- Keeps track dust, which gets past the wheel bearings, away from the circuit boards in a knuckle servo. The wheel axle runs through it.
- Datum: the axle's centreline, and the middle of the case along it.
- Case: two aluminium walls, each from 3.3 to 3.9 mm either side of the middle, with 6.0 mm H7 holes in line.
- Outside each wall is a round recess, 8.4 mm across and 0.4 mm deep; a bearing's inner ring turns at 4.3 mm.
- Axle: 4.98 mm, turning, must not touch.
- A circuit board lies 3.1 mm above the centreline, between the walls.
- It goes in from one side and must come out again, to free the board.
- No load beyond fitting; 2,000 a year.

A plain thin tube does this, turned and drilled from 6061-T6 bar and tumbled.

The bore is 5.3 mm, 0.16 mm clear of the axle all round. The body is 5.97 mm, so it slides through both holes and passes under the board with about 0.1 mm to spare.

Only the last 0.8 mm is a press fit: a land of 6.04 mm, reached by a short ramp, that grips the wall on the entry side. A press along the whole length would have to be forced through both walls. A drift from the far end pushes the tube back out.

A flange 6.8 mm across and 0.2 mm thick stops it at the right depth. It lies in the 0.4 mm recess and stays 0.2 mm off the turning ring. The overall length is 8.0 mm, so the plain end finishes flush with the far wall.

CAD program (FreeCAD, mm):

```python
"""Axle tube. z is the axle's centreline and starts at the plain end; the middle of the case is at z = 3.9."""

import FreeCAD as App
import Part
from FreeCAD import Vector

CASE_W = 16.6
SIDE = CASE_W / 2
LEAD_IN = 0.3
THIN_LEAD_IN = 0.15
WHEEL_BEARING = (5.0, 10.0, 4.0)
RELIEF_DEPTH = 0.4
SEAT_FLOOR_X = SIDE - WHEEL_BEARING[2]
TUBE_PRESS = 0.04
TUBE_D, TUBE_PLAY, TUBE_BORE, TUBE_FLANGE_D, TUBE_FLANGE_T = 6.0, 0.03, 5.3, 6.8, 0.2
TUBE_L, TUBE_LAND = 2 * (SEAT_FLOOR_X - RELIEF_DEPTH), 0.8


def half_section(points):
    """The section (radius, z) of a turned piece."""
    corners = [Vector(r, 0, z) for r, z in points]
    return Part.Face(Part.makePolygon(corners + corners[:1]))


def tube_profile():
    """The axle tube's outside as (diameter, z): lead-in, body, a ramp up to the land, and the flange."""
    body, land = TUBE_D - TUBE_PLAY, TUBE_L - TUBE_LAND
    return [(body - 2 * THIN_LEAD_IN, 0), (body, THIN_LEAD_IN), (body, land - LEAD_IN), (TUBE_D + TUBE_PRESS, land), (TUBE_D + TUBE_PRESS, TUBE_L), (TUBE_FLANGE_D, TUBE_L), (TUBE_FLANGE_D, TUBE_L + TUBE_FLANGE_T)]


section = half_section([(TUBE_BORE / 2, 0), *[(d / 2, z) for d, z in tube_profile()], (TUBE_BORE / 2, TUBE_L + TUBE_FLANGE_T)])
tube = section.revolve(Vector(0, 0, 0), Vector(0, 0, 1), 360)

result = tube
Part.show(result)
```
